On a cargo drone, each boom ends inside a round motor pod and leaves an open hole in the pod's front face. Something must close it against rain and dirt.

- The pod is 136 mm in diameter about a vertical axis, which is the datum. A 40 mm horizontal bore runs through it.
- The boom, 40 mm outside and 37 mm inside, ends 60 mm ahead of that axis.
- The pod's halves clamp on the boom, and nothing else may hold them apart.
- The closure continues the pod's curved face.
- Inside the boom, keep within 20 mm of its end; cables lie beyond.
- Air pressure pushes on it with less than 1 N.
- Two per aircraft, 48 a year.

With almost no load, the fit decides this part. Its head is 39.6 mm in diameter, 0.2 mm clear all round in the pod's bore, so the pod clamps the boom and not the plug. The front is cut to the pod's 68 mm radius and completes its surface.

A 14 mm spigot, 36.7 mm in diameter, enters the boom and leaves 0.15 mm all round for glue. It stops short of the cables. A 32 mm bore hollows the spigot and runs 2 mm into the head, leaving a front wall of 6 mm in the middle and about 4 mm at the sides.

The curved face on a stepped round body would take two set-ups by machining. Printing in PA12 makes it in one, and 48 a year do not justify a mould.

The model, in CadQuery:

```python
"""Pod plug."""

import cadquery as cq

BOOM_D, BOOM_WALL = 40, 1.5
BOOM_FRONT = -930
STATION_Y = 870
POD_D = 136


def rod(diameter, start, end):
    return cq.Workplane("XZ", origin=(0, start, 0)).circle(diameter / 2).extrude(start - end)


end = BOOM_FRONT + STATION_Y
plug = (
    rod(BOOM_D - 0.4, -POD_D / 2, end)
    .union(rod(BOOM_D - 2 * BOOM_WALL - 0.3, end, end + 14))
    .intersect(cq.Workplane("XY").circle(POD_D / 2).extrude(BOOM_D, both=True))
    .cut(rod(BOOM_D - 8, end - 2, end + 14))
)

result = plug
```
